A hand-turned lock dial must click into four positions, 90 degrees apart. Its drum has a 7.7 mm outer radius and four notches, whose corners are 0.7 mm radii centred 7 mm from the axis and 17.5 degrees to each side of the notch's middle. This part lies across, below the drum, with its ends in two slots that are 1.3 mm high and 5 mm deep along the axis; their floors are 8.05 mm below the axis, start 21 mm to each side of it and end at 23.2 mm. It should press with 4 N or more in a notch and 13 N at most on the drum, in damp indoor air, and 100,000 are needed a year.

A flat spring held at both ends does this with one piece and no fixing. I take hard 301 stainless strip, 4.5 x 0.5 mm, formed on a multi-slide to 46 mm overall. It rests on the slots' inner edges, 42 mm apart.

A rounded V nose in the middle, about 1.8 mm high with 45 degree flanks, drops between the notch's corners. Its bends have a 2 mm inner radius, four times the thickness, because hard strip cracks in tight ones.

As a simple beam the strip gives about 5.8 N per mm. The nose stands 0.8 mm too high for its notch, which makes 4.6 N at rest. Climbing onto the drum lifts it another 1.1 mm, to 11 N. The bending stress there is 11 x 42 / 4 / 0.19 = about 610 MPa, which hard 301 carries. The ends stay free to slide in their slots as the strip bends.

CAD program (FreeCAD, mm):

```python
"""Detent leaf."""

import math
import FreeCAD as App
import Part
from FreeCAD import Vector

LEAF = (46, 4.5, 0.5)
LEAF_VEE = 2.7
LEAF_BEND = 2.25


def make_leaf():
    """A strip with a V nose, drawn free; z = 0 is at the slots' floors, 8.05 mm below the dial's axis, which runs along y"""
    length, width, thickness = LEAF
    half = thickness / 2
    outer, inner = LEAF_BEND + half, LEAF_BEND - half
    y = -width / 2

    # centres of the bends
    nose_z = half + LEAF_VEE - LEAF_BEND * math.sqrt(2)
    foot_x = LEAF_VEE + LEAF_BEND * math.tan(math.radians(22.5))
    foot_z = half + LEAF_BEND

    def face_edges(z, nose, foot):
        """One face of the strip from left to right, flat at height z, with the radii of its nose and feet"""
        def on_nose(angle):
            a = math.radians(angle)
            return Vector(nose * math.sin(a), y, nose_z + nose * math.cos(a))

        def on_foot(side, angle):
            a = math.radians(angle)
            return Vector(side * (foot_x - foot * math.sin(a)), y, foot_z - foot * math.cos(a))

        return [
            Part.LineSegment(Vector(-length / 2, y, z), on_foot(-1, 0)).toShape(),
            Part.Arc(on_foot(-1, 0), on_foot(-1, 22.5), on_foot(-1, 45)).toShape(),
            Part.LineSegment(on_foot(-1, 45), on_nose(-45)).toShape(),
            # the nose
            Part.Arc(on_nose(-45), on_nose(0), on_nose(45)).toShape(),
            Part.LineSegment(on_nose(45), on_foot(1, 45)).toShape(),
            Part.Arc(on_foot(1, 45), on_foot(1, 22.5), on_foot(1, 0)).toShape(),
            Part.LineSegment(on_foot(1, 0), Vector(length / 2, y, z)).toShape(),
        ]

    def end_edge(x):
        return Part.LineSegment(Vector(x, y, 0), Vector(x, y, thickness)).toShape()

    lower = face_edges(0, inner, outer)
    upper = face_edges(thickness, outer, inner)
    profile = Part.Wire(lower + [end_edge(length / 2)] + upper[::-1] + [end_edge(-length / 2)])
    return Part.Face(profile).extrude(Vector(0, width, 0))


result = make_leaf()
Part.show(result)
```
